Behind a saw blade runs a small ball bearing that takes the push of the cut. This part is its axle.

- The bearing is a 6000: bore 10 mm, width 8 mm.
- It sits in the middle of an iron block 45 mm wide, in a slot 9 mm wide. That leaves a cheek of 18 mm on each side.
- One 10 mm reamed hole runs through both cheeks, in line.
- Nothing may stand out of the block's sides.
- Push: up to 200 N, across the middle of the slot.
- The blade shakes it all day, and it must not work loose. The bearing must not be harmed by fitting it.
- Chips and cutting oil.
- Two per machine, 2,400 a year.

Strength is no issue: 200 N over a 9 mm slot bends a 10 mm pin to about 5 MPa. What matters is how it holds and how it goes in.

A press fit over the whole length would have to be forced through the bearing. So only the last 12 mm are knurled, and they grip in one cheek. The other 28 mm are 9.99 mm and slide through the far cheek and the bearing. The knurl stops 3.5 mm short of the slot, so it never reaches the bearing's bore.

A hole reamed to H7 may be 10.015 mm, and a plain end of 10.01 mm would lie 0.005 mm loose in it. So those 12 mm carry a straight knurl of 10.10 to 10.15 mm over the crests, at least 0.085 mm more than the widest hole. The program draws the knurl as a plain cylinder of 10.125 mm, the middle of that range, and notes its limits.

The pin is 40 mm long and lies 2.5 mm below both sides of the block. Both ends have a 1 mm chamfer for a straight start under the press.

Free-cutting steel 11SMnPb30 is turned and knurled in one chucking, parted off and blackened.

CAD program (CadQuery, mm):

```python
"""Roller pin."""

import cadquery as cq

ROLLER_BORE = 10
PIN_L, PIN_KNURL = 40, 12  # the back roller's pin slides through its bearing, g6; only its knurled end is pressed into the seat
KNURL_D = 10.125  # straight knurl, 10.10 to 10.15 over the crests; drawn as a plain cylinder

edge = 1

result = (
    cq.Workplane("XY")
    .circle(KNURL_D / 2)
    .extrude(PIN_KNURL)
    .faces(">Z")
    .workplane()
    .circle((ROLLER_BORE - 0.01) / 2)
    .extrude(PIN_L - PIN_KNURL)
    .faces("<Z or >Z")
    .edges()
    .chamfer(edge)
)
```
